A sewer crawler is hauled out by its tether, whose connector tips between straight back and straight up in this bracket, with up to 1,000 N. From the hinge axis (x forward, y left): the deck below is at z −23.5, with M4 threads at x −15 and 4, y ±11, and a 9 mm wire hole at x 0, y 33, ringed by an O-ring in the deck. The connector is 39 mm wide and sweeps 19.5 below the axis. From its left side stands a hollow pin, 15.96 across and 8.5 long, with an O-ring, pressed in from the left once the connector is in the bracket; the tether's wires leave through it and must reach the deck's hole dry. On its right it takes a 6 mm shoulder screw, 6 long, on the axis, and has a stop groove for an M5 screw 15 behind the axis. Exposed to sewage and grit; 150 a year.

The wires decide the shape: they come out sideways and must turn down inside the metal. So the left leg is 22 mm thick, while the right one, which only carries screws, is 5.

In the left leg a 16 mm bore, 8.2 long, bears the hollow pin and its O-ring. Behind it an 18 mm chamber opens to the outside, where the wires are drawn through before it is plugged. A 9 mm way drops from there to the deck.

The right leg has a 6 mm pivot hole and an M5 thread for the stop. Half the pull gives 500 / (6 × 5) = 17 MPa there, so anodised aluminium is enough.

The gap of 40 mm leaves 0.5 at each side of the connector, and its floor at z −20 clears the sweep. The worst pull, at about 45°, tips the yoke about its rear edge with 1,000 N × 32 mm; even alone, the two front M4 screws would carry about 620 N each. Milling both pivot bores in one set-up keeps them in line.

CAD program (build123d, mm):

```python
"""Hinge yoke."""

from functools import cache
from math import radians, tan
from build123d import *

Y = Vector(0, 1, 0)
Z = Vector(0, 0, 1)
SIDES = (1, -1)  # left, right
CUT = Mode.SUBTRACT
CLEARANCE = {2: 2.4, 2.5: 2.9, 3: 3.4, 4: 4.5, 5: 5.5, 6: 6.6, 8: 9}
TYRE_D = 267
AXLE_Z = TYRE_D / 2
HOUSING_TOP = 27
HINGE_Z = 184
YOKE_X, YOKE_GAP, YOKE_RIGHT, YOKE_LEFT, YOKE_BASE, YOKE_TOP = (-22, 11), 40, 5, 22, 3.5, 14
YOKE_FOOT = AXLE_Z + HOUSING_TOP - HINGE_Z
YOKE_SCREWS = [(x, s * 11) for x in (-15, 4) for s in SIDES]
STOP_R = 15
WIRE_WAY_D = 9
WIRE_WAY_Y = 33
CHAMBER_D = 18
PIN_D = 16


def around(size, middle=0):
    return middle - size / 2, middle + size / 2


def block(x, y, z, r=0, along=Axis.Z, mode=Mode.ADD):
    """A box between limits, its edges along one axis rounded."""
    low, high = Vector(min(x), min(y), min(z)), Vector(max(x), max(y), max(z))
    box = Solid.make_box(*(high - low), Plane(low))
    add(box.fillet(r, box.edges().filter_by(along)) if r else box, mode=mode)


def outline(points):
    """A flat face through corners (u, v) or (u, v, radius)."""
    with BuildSketch(mode=Mode.PRIVATE) as sketch:
        with BuildLine():
            Polyline(*[p[:2] for p in points], close=True)
        make_face()
        for u, v, r in [p for p in points if len(p) == 3]:
            fillet(sketch.vertices().sort_by_distance((u, v, 0))[0], r)
    return sketch.face()


def prism(face, plane, limits, mode=Mode.ADD):
    """The face laid in the plane and extruded between limits along its normal."""
    add(Solid.extrude(plane.offset(limits[0]) * face, plane.z_dir * (limits[1] - limits[0])), mode=mode)


def spun(points):
    """A solid of revolution about z through corners (diameter, z) or (diameter, z, chamfer)."""
    corners, path = [Vector(p[0] / 2, 0, p[1]) for p in points], []
    for k, (p, here) in enumerate(zip(points, corners)):
        path += [here + (corners[j % len(corners)] - here).normalized() * p[2] for j in (k - 1, k + 1)] if len(p) == 3 else [here]
    return Solid.revolve(Face(Wire.make_polygon(path)), 360, Axis.Z)


def holes(places, way, *steps, point=False, lead=0):
    """Holes from each place along way; steps are (diameter, depth from the mouth); lead is the mouth's chamfer."""
    points, top = [(0, 0), *([(steps[0][0] + 2 * lead, 0)] if lead else [])], lead
    for d, deep in steps:
        points, top = [*points, (d, top), (d, deep)], deep
    tool = spun([*points, (0, top + point * steps[-1][0] / 2 / tan(radians(59)))])
    add([Plane(at, z_dir=way) * tool for at in places], mode=CUT)


def countersunk(places, way, d, through):
    holes(places, way, (CLEARANCE[d], through), lead=(2.24 * d - CLEARANCE[d]) / 2)


SIDE_VIEW = Plane.XZ
CHAMBER_Y = WIRE_WAY_Y - WIRE_WAY_D / 2 - 0.3


@cache
def make_hinge_yoke():
    right, left, floor = -YOKE_GAP / 2 - YOKE_RIGHT, YOKE_GAP / 2 + YOKE_LEFT, YOKE_FOOT + YOKE_BASE
    with BuildPart() as yoke:
        prism(outline([(YOKE_X[0], YOKE_FOOT), (YOKE_X[1], YOKE_FOOT), (YOKE_X[1], YOKE_TOP, 3), (YOKE_X[0], YOKE_TOP, 3)]), SIDE_VIEW, (-left, -right))
        block(YOKE_X, around(YOKE_GAP), (floor, YOKE_TOP), mode=CUT)
        countersunk([(x, y, floor) for x, y in YOKE_SCREWS], -Z, 4, YOKE_BASE)
        holes([(0, right, 0)], Y, (6, YOKE_RIGHT), lead=0.3)
        holes([(-STOP_R, right, 0)], Y, (5, YOKE_RIGHT))
        holes([(0, left, 0)], -Y, (CHAMBER_D, left - CHAMBER_Y), lead=0.4)
        holes([(0, CHAMBER_Y, 0)], -Y, (PIN_D, CHAMBER_Y - YOKE_GAP / 2), lead=0.8)  # leads the pin's O-ring in
        holes([(0, WIRE_WAY_Y, YOKE_FOOT)], Z, (WIRE_WAY_D, -YOKE_FOOT))
    return yoke.part


result = make_hinge_yoke()
```
